Design the shaft of a 24 V motor that runs at up to 8,000 rpm, 10,000 a year. The datum is the mounting face; "front" means towards the pulley.
- Pulley: 6 mm bore, on a plain end reaching 20 mm to the front.
- Bearings, 6 mm bore, inner ring 8.2 mm across: one from 1 mm in front to 4 mm behind, one from 65.5 to 70.5 mm behind. Both need an axial stop.
- Retaining collar: 1.6 mm long, from 1 to 2.6 mm in front, to be locked against inward thrust.
- Fixed tube: 7.5 mm bore, from 4.7 to 48 mm behind. It leads the shaft at assembly, when the shaft may stray by less than 0.4 mm.
- Plastic rotor disc: moulded on, from 48.7 to 65 mm behind.
- Encoder hub: 4 mm bore, 3.7 mm deep, seated 73.3 mm behind.
- Loads: 1.6 N m peak, and 28 N sideways 5 mm in front.

Bearings and pulley fix 6 mm at both ends, so the main choice is what lies between. A 7 mm middle from 4 to 65.5 mm gives each bearing its shoulder, stays below the 8.2 mm inner rings, and leaves 0.25 mm a side in the tube, inside the 0.4 mm allowed.

The collar locks into a groove 5.5 mm across and 0.8 mm wide, centred 1.8 mm in front of the face. This is the weakest section: 1,600 / 32.7 mm³ = 49 MPa in torsion, and 28 × 3.6 / 16.3 mm³ = 6 MPa in bending. Both are low for the steel.

The rear tail is 3.98 mm across and 3.4 mm long, so it ends 0.3 mm inside the hub's bore. Stainless 420 hardens, which protects the journals and the clamped end. The shaft is turned, knurled under the disc, hardened, and ground on journals and shoulders. Chamfers of 0.4 mm lead on pulley, bearing and hub.

The part in OpenSCAD (millimetres):

```openscad
// Shaft.

$fn = 96;

BEARING_WIDTH = 5;
BEARING_PROUD = 1;
FRONT_SEAT_END = BEARING_WIDTH - BEARING_PROUD;
REAR_BEARING_START = 65.5;  // pressed up to the shaft's shoulder
SHAFT_D = 6;
SHAFT_OUT = 20;
SHAFT_MIDDLE_D = 7;  // from one bearing to the other
JOURNAL_END = 73.3;
SHAFT_END = 76.7;
HUB_BORE = 4;
TAIL_D = HUB_BORE - 0.02;  // bonded in the hub
TIP_CHAMFER = 0.4;
COLLAR_LENGTH = 1.6;
COLLAR_MIDDLE = -BEARING_PROUD - COLLAR_LENGTH / 2;
GROOVE_D = 5.5;  // the collar is swaged into it, and shears only at 5 kN
GROOVE_WIDTH = 0.8;

// The section of a round piece, from its corners as [diameter, z].
module half_section(corners) {
    polygon([for (c = corners) [c[0] / 2, c[1]]]);
}

near = COLLAR_MIDDLE - GROOVE_WIDTH / 2;
far = COLLAR_MIDDLE + GROOVE_WIDTH / 2;

rotate_extrude()
    half_section([
        [0, -SHAFT_OUT],
        [SHAFT_D - 2 * TIP_CHAMFER, -SHAFT_OUT],
        [SHAFT_D, -SHAFT_OUT + TIP_CHAMFER],
        [SHAFT_D, near],
        [GROOVE_D, near],
        [GROOVE_D, far],
        [SHAFT_D, far],
        [SHAFT_D, FRONT_SEAT_END],
        [SHAFT_MIDDLE_D, FRONT_SEAT_END],
        [SHAFT_MIDDLE_D, REAR_BEARING_START],
        [SHAFT_D, REAR_BEARING_START],
        [SHAFT_D, JOURNAL_END - TIP_CHAMFER],
        [SHAFT_D - 2 * TIP_CHAMFER, JOURNAL_END],
        [TAIL_D, JOURNAL_END],
        [TAIL_D, SHAFT_END - TIP_CHAMFER],
        [TAIL_D - 2 * TIP_CHAMFER, SHAFT_END],
        [0, SHAFT_END]
    ]);
```
